This is the carrier on a drone's gantry to which exchangeable tools are fixed. One person, working overhead, must be able to hang a 5 kg tool on it before fitting any screw. Datum: the plate's centre line, y across, z up, in mm.

- Back: two rail carriages with M3 threads, 3.5 deep, at y ±13 and ±33, z 35 and 55.
- Front, 6 mm ahead of the carriages: the tool's flat back. It has M5 threads at y ±19, z 78 and 110, and Ø6 shoulder studs at y ±30, z 112, 8 long under Ø9 heads.
- Belt clamp behind: M3 screws at y 0, z 9.65 and 24.65.
- Room in the tool's housing: y ±39.5, z −14 to 120.5.
- Load: 450 N downwards, 70 mm ahead of the carriages.
- Concrete dust.
- 12 a year.

Both faces are flat and 6 mm apart, so this is a 6 mm plate, 78 × 122 mm. The laser cuts outline, slots and windows in aluminium 6061-T6. The holes are then made in one set-up on the mill, so that carriages, belt clamp and tool agree.

The tool's studs drop into two open slots, 6.2 mm wide, with flared mouths at the top edge. The tool then hangs safely while its four M5 screws go in from behind.

The drilling load tips the plate with 450 × 0.070 = 31.5 N m. Over screw rows 20 mm apart, four screws in a row share it at about 390 N each, which M3 carries. Their heads sink 3.1 mm, flush under the tool's back. That leaves 2.9 mm beneath them, so an M3 × 6 enters the carriage by 3.1 of its 3.5 mm.

Three windows save weight.

The part in build123d (millimetres):

```python
"""Tool plate. A tool hangs by its two studs in the open slots, and cannot fall while its screws are out.
Drawn lying down: x and y here are the brief's y and z, and z runs from the tool's back, at 0, to the carriages, at 6."""

from build123d import *

RAIL_12 = dict(w=12, h=8, pitch=25, sink=4.5, top=13, gap=3, block=(45.4, 27), holes=(20, 20), deep=3.5, apart=46)  # MGN12H
BRIDGE = 30
BRIDGE_Z = 45
PULLEY_L = 20.2
PULLEY_SEAT = 7.5
BELT_OFFSET = 13.85
Y_ARM_T = 6
Y_PULLEY_PLAY = 0.5
Y_ARM_Z = BRIDGE_Z - BRIDGE / 2 - Y_ARM_T
Y_SERVO_Z = Y_ARM_Z - Y_PULLEY_PLAY - PULLEY_L - PULLEY_SEAT
Y_BELT_Z = Y_SERVO_Z + PULLEY_SEAT + BELT_OFFSET
JAW_SCREW = 7.5
TOOL_PLATE_HALF = 39
TOOL_PLATE_Z = (-2, 120)
TOOL_T = 6
TOOL_SCREWS, TOOL_STUDS, STUD, STUD_SLOT = [(y, z) for y in (-19, 19) for z in (78, 110)], [(-30, 112), (30, 112)], (6, 8), 6.2
Z = Vector(0, 0, 1)
CUT = Mode.SUBTRACT
SIDES = (-1, 1)  # right, left
CLEAR = {2: 2.4, 2.5: 2.9, 3: 3.4, 4: 4.5, 5: 5.5}


def both(size, middle=0):
    return middle - size / 2, middle + size / 2


def grid(dx, dy):
    return [(x, y) for x in both(dx) for y in both(dy)]


def block_holes(size):
    """The tapped holes of a rail's two blocks, along and across, from their middle."""
    return [(middle + x, y) for middle in both(size["apart"]) for x, y in grid(*size["holes"])]


def seat(at, out, along=None):
    """The place whose z points along out."""
    return Plane(origin=at, x_dir=along, z_dir=out).location


def bosses(d, length, way, *starts, mode=Mode.ADD):
    with Locations(*[seat(at, way) for at in starts]):
        Cylinder(d / 2, length, align=(Align.CENTER, Align.CENTER, Align.MIN), mode=mode)


def holes(d, depth, way, *starts):
    bosses(d, depth, way, *starts, mode=CUT)


def windows(spots, thickness, radius):
    with BuildSketch() as cutout:
        for x, y, w, h in spots:
            with Locations((x, y)):
                RectangleRounded(w, h, radius)
    extrude(cutout.sketch, thickness, mode=CUT)


Y_BLOCK_SCREWS = [(y, BRIDGE_Z + z) for y, z in block_holes(RAIL_12)]
BELT_BLOCK_SCREWS = [(0, z) for z in both(2 * JAW_SCREW, Y_BELT_Z)]
SUNK, SUNK_D = 3.1, 6.2

with BuildPart() as plate:
    with BuildSketch():
        with Locations((0, sum(TOOL_PLATE_Z) / 2)):
            RectangleRounded(2 * TOOL_PLATE_HALF, TOOL_PLATE_Z[1] - TOOL_PLATE_Z[0], 3)
        for y, z in TOOL_STUDS:
            with Locations((y, z - STUD[0] / 2)):
                SlotOverall(30, STUD_SLOT, rotation=90, align=(Align.MIN, Align.CENTER), mode=CUT)
            Polygon((y, TOOL_PLATE_Z[1] - 4), (y + 5, TOOL_PLATE_Z[1] + 1), (y - 5, TOOL_PLATE_Z[1] + 1), align=None, mode=CUT)
    extrude(amount=TOOL_T)
    for d, spots in ((CLEAR[3], Y_BLOCK_SCREWS), (3, BELT_BLOCK_SCREWS), (CLEAR[5], TOOL_SCREWS)):
        holes(d, TOOL_T, Z, *[(x, y, 0) for x, y in spots])
    holes(SUNK_D, SUNK, Z, *[(x, y, 0) for x, y in Y_BLOCK_SCREWS])
    windows([(0, 94, 20, 36), *[(s * 23, 13, 20, 18) for s in SIDES]], TOOL_T, 6)

result = plate.part
```
